An operator walks our robot by a folding tiller. You design its main tube.

The datum is the folding pivot, a 12 mm pin across the machine between two ears 64 apart. A foot plate is welded across the tube's lower end, 35 from the pivot; the tube leans 23° forward there. The handle head is welded to the upper end, 914 above the pivot and 115 behind it, leaning back 34.5°.

Between them stands the hood, its front 13 behind the pivot (35 ahead at full steering lock), from 254 to 538 up; a grab handle at 359 up sticks out 35 more. A 6 mm cable runs down inside from the head and leaves through an M12 gland on the left, about 116 up.

With the tiller folded against its stop, someone may lean on the grips with 300 N. Build rate: 300 a year.

A straight tube from the pivot to the head would pass 45 mm behind the pivot at the grab handle's height, inside the hood. So the tube bows forward. It has one arc of 905 mm radius over 57.5°, with straight ends of 40 and 52 for the welds. At the grab handle its rear face is 59 ahead of the pivot, which leaves 37 mm free with the wheels straight, and 32 at the worst steering angle, about 10°. At full steering lock the hood's top edge is the tight spot, with about 6 mm left.

I use 60 × 30 × 3 box tube in S235, bent the easy way. The 60 mm side fits between the ears with 2 a side, and the cable runs inside.

The 300 N acts about 921 mm from the pivot, so 276 N·m. A 20 mm cross hole there takes a welded pivot boss and leaves 4,410 mm³ of section modulus with the tube's 4 mm corners, hence 63 MPa. A 12 mm hole in the left wall is threaded for the gland.

CAD program (build123d, mm):

```python
"""Tiller tube. The origin is on the floor under the steering axis: x forward, y to the left, z up. The folding pivot is at x 268.1, z 121.8."""

import math
from build123d import *

TILLER_W, TILLER_D, TILLER_WALL, TILLER_R, TILLER_CENTRE = 60, 30, 3, 905, (-563, 480)
TILLER_ARC = (-23, 34.5)
TILLER_FOOT = 40
TILLER_NECK = 52
GLAND_ANGLE = -15.5
PIVOT_RISE = 35


def polar(r, angle, centre=(0, 0)):
    return centre[0] + r * math.cos(math.radians(angle)), centre[1] + r * math.sin(math.radians(angle))


def rounded(w, h, r=0, plane=Plane.XY, centre=(0, 0), wall=0):
    """A rectangle with round corners; with a wall, the section of a box tube."""
    with BuildSketch(plane) as sketch:
        with Locations(centre):
            RectangleRounded(w, h, r) if r else Rectangle(w, h)
            if wall:
                RectangleRounded(w - 2 * wall, h - 2 * wall, r - wall, mode=Mode.SUBTRACT)
    return sketch.sketch


def holes(d, points, plane=Plane.XY, depth=3000):
    """Drills the piece that is being built, square to the plane and as deep to either side of it."""
    with Locations(*[plane.location * Pos(*p) for p in points]):
        Cylinder(d / 2, 2 * depth, mode=Mode.SUBTRACT)


def on_tiller(angle, along=0):
    """A place on the tiller's centre line: z along the tube, x toward its front."""
    x, z = polar(TILLER_R, angle, TILLER_CENTRE)
    return Pos(x, 0, z) * Rot(0, -angle, 0) * Pos(0, 0, along)


PIVOT = on_tiller(TILLER_ARC[0], PIVOT_RISE - TILLER_FOOT)
PIVOT_AT = (PIVOT.position.X, PIVOT.position.Z)

foot, low, high, neck = on_tiller(TILLER_ARC[0], -TILLER_FOOT), on_tiller(TILLER_ARC[0]), on_tiller(TILLER_ARC[1]), on_tiller(TILLER_ARC[1], TILLER_NECK)
with BuildPart() as part:
    with BuildLine() as path:
        Line(foot.position, low.position)
        ThreePointArc(low.position, on_tiller(0).position, high.position)
        Line(high.position, neck.position)
    sweep(rounded(TILLER_D, TILLER_W, 4, Plane(foot), wall=TILLER_WALL), path.wire())
    holes(20, [PIVOT_AT], Plane.XZ)
    holes(12, [polar(TILLER_R, GLAND_ANGLE, TILLER_CENTRE)], Plane.XZ.offset(-TILLER_W / 2), 5)

result = part.part
```
